- Body of the control head on top of a machine's tiller; it houses two push buttons and ties the handle together.
- Datum: centre of its foot, z up; handles left and right (mm).
- Below: a flat steel ring 63.5 across closes the foot, with the buttons' cable coming up through it.
- Above: a round cap with a spigot 57.2 across and 12 long. An M4 thread enters the spigot from one side, square to the handles, 6 below its shoulder.
- The buttons hang 23 below that shoulder, and their leads need at least 40 more to bend.
- Two handle tubes, 20 across with 1.5 walls, are welded on at left and right, centred at z = 51. They bow out to 172 from the centre, and their lower ends are welded to the tiller's stem.
- Hand pull: 300 N at the handles.
- Room: up to z = 110. Indoors; 300 a year.

A standard steel tube already is this part. At 63.5 mm outside with a 3 mm wall it has a 57.5 mm bore, which takes the cap's spigot with 0.3 mm to spare. The tube's inner weld seam, its tolerance and the powder coat could use that up, so I skim the top 13 mm of the bore to 57.5 mm before welding, and mask it for coating. The tube also matches the ring at the foot, so the weld there runs round an even edge.

Strength is no concern. At the foot, 300 N at 51 mm is 15 N·m, or about 2 MPa in the tube. The side where a handle tube joins works harder: with all 300 N on one handle, 141 mm out from the wall, and no help from its lower end, it takes 42 N·m. By the tube-joint formula of EN 1993-1-8 it holds 235 × 3² × 20 × 2.7 / (1 − 0.81 × 20 / 63.5), or about 150 N·m. The wall is there for welding, so that the handle tubes can be joined to the sides without burning through.

I saw it to 94 mm. The buttons end at z = 71, which leaves their leads all the space below. One 4.5 mm hole, 6 mm under the rim, lets the cap's M4 screw through the wall. S235 welds easily and is powder-coated with the tiller.

The part in build123d (millimetres):

```python
"""Pod."""

from build123d import *

UP = (0, 0, 1)
FORE = (-1, 0, 0)
CUT = Mode.SUBTRACT
CLEAR = {3: 3.4, 4: 4.5, 5: 5.5, 6: 6.6, 8: 9, 10: 11, 12: 13.5}
POD_D, POD_WALL, POD_Z = 63.5, 3, (836, 930)


def at(x, y, z, way=UP, across=None):
    """A place whose z axis points along way."""
    return Location(Plane((x, y, z), x_dir=across or ((0, 1, 0) if abs(way[0]) > 0.5 and not way[1] else (1, 0, 0) if not way[0] else UP), z_dir=way))


def rod(d, length, *starts, way=UP, mode=Mode.ADD):
    with Locations(*(at(*start, way) for start in starts or [(0, 0, 0)])):
        Cylinder(d / 2, length, align=(Align.CENTER, Align.CENTER, Align.MIN), mode=mode)


def bore(d, length, *starts, way=UP):
    rod(d, length, *starts, way=way, mode=CUT)


with BuildPart() as pod:
    rod(POD_D, POD_Z[1] - POD_Z[0])
    bore(POD_D - 2 * POD_WALL, POD_Z[1] - POD_Z[0])
    bore(CLEAR[4], POD_D, (0, 0, POD_Z[1] - POD_Z[0] - 6), way=FORE)

result = pod.part
```
